When a pool robot's suction area seals itself on a smooth floor, a small hood lets water in from outside it. This piece lies between hood and chassis floor. It seals the joint and stops dirt from falling back out.

All sizes are from the hood's middle, in the plane of the floor:
- The hood's room is 42 mm in x, 33 mm in y and 16 mm high, with a 4 mm flange round it.
- Two 5 mm screws at x = 6, y = ±27 clamp the flange to the floor.
- Inlet grid: six 6 mm square holes, within x 3 to 17 and y ±11. Water may only come in here.
- Outlet grid: within x −20.5 to −10.5 and y ±15. It stays open.
- Suction in the hood reaches 11 kPa at most.
- Chlorinated water, 30 °C; 120,000 a year.

Gasket and valve lie in the same plane, so one flat piece can do both jobs. I cut it from 1.5 mm EPDM strip with a steel-rule die, which needs no mould.

The outer edge follows the flange, with an ear and a 5.5 mm hole for each screw. Inside it, a window as large as the hood's room leaves the outlet grid free. A tongue 17 mm wide and 30.5 mm long stays joined to the frame at one end and lies over the inlet grid. It overlaps the holes by 1.5 mm at the sides and 3 mm at its free end.

Suction lifts the tongue into the 16 mm of room above it. When the flow stops it lies back on the grid, whose bars hold it up between the 6 mm holes. Gaps of 2.5 mm beside the tongue and at its tip keep it from rubbing on the hood.

CAD program (CadQuery, mm):

```python
"""Bypass flap."""

import cadquery as cq

CLEAR = 5.5
SIDES = (1, -1)
BYPASS_ROOM = (42, 33)
BYPASS_SCREWS = [(6, s * 27) for s in SIDES]
BYPASS_IN = 10
THICK = 1.5


def bypass_outline():
    """Of the hood's flange and of the flap under it, with an ear for each screw."""
    x, y, ear = BYPASS_ROOM[0] / 2 + 4, BYPASS_ROOM[1] / 2 + 4, 7.5
    at, reach = BYPASS_SCREWS[0]
    ears = (
        cq.Workplane("XY", origin=(at, 0, 0))
        .box(2 * ear, 2 * (reach + ear), THICK, centered=(True, True, False))
        .edges("|Z").fillet(ear - 0.01)
    )
    return (
        cq.Workplane("XY")
        .box(2 * x, 2 * y, THICK, centered=(True, True, False))
        .edges("|Z").fillet(4)
        .union(ears)
    )


def bypass_window():
    """The flap's opening, round the tongue that lies on the inlet grid."""
    x, y = BYPASS_ROOM[0] / 2, BYPASS_ROOM[1] / 2
    tongue = (
        cq.Workplane("XY", origin=(BYPASS_IN, 2.5 - y, 0))
        .box(17, 2 * y - 2.5, THICK, centered=(True, False, False))
        .edges("|Z and <Y").fillet(1.5)
    )
    return (
        cq.Workplane("XY")
        .box(2 * x, 2 * y, THICK, centered=(True, True, False))
        .edges("|Z and <X").fillet(3)
        .edges("|Z and >X and <Y").fillet(1.5)
        .cut(tongue)
    )


# the hood's gasket; its tongue lets water in and no dirt back
flap = (
    bypass_outline()
    .cut(bypass_window())
    .faces(">Z").workplane(origin=(0, 0, 0))
    .pushPoints(BYPASS_SCREWS)
    .hole(CLEAR)
)

result = flap
```
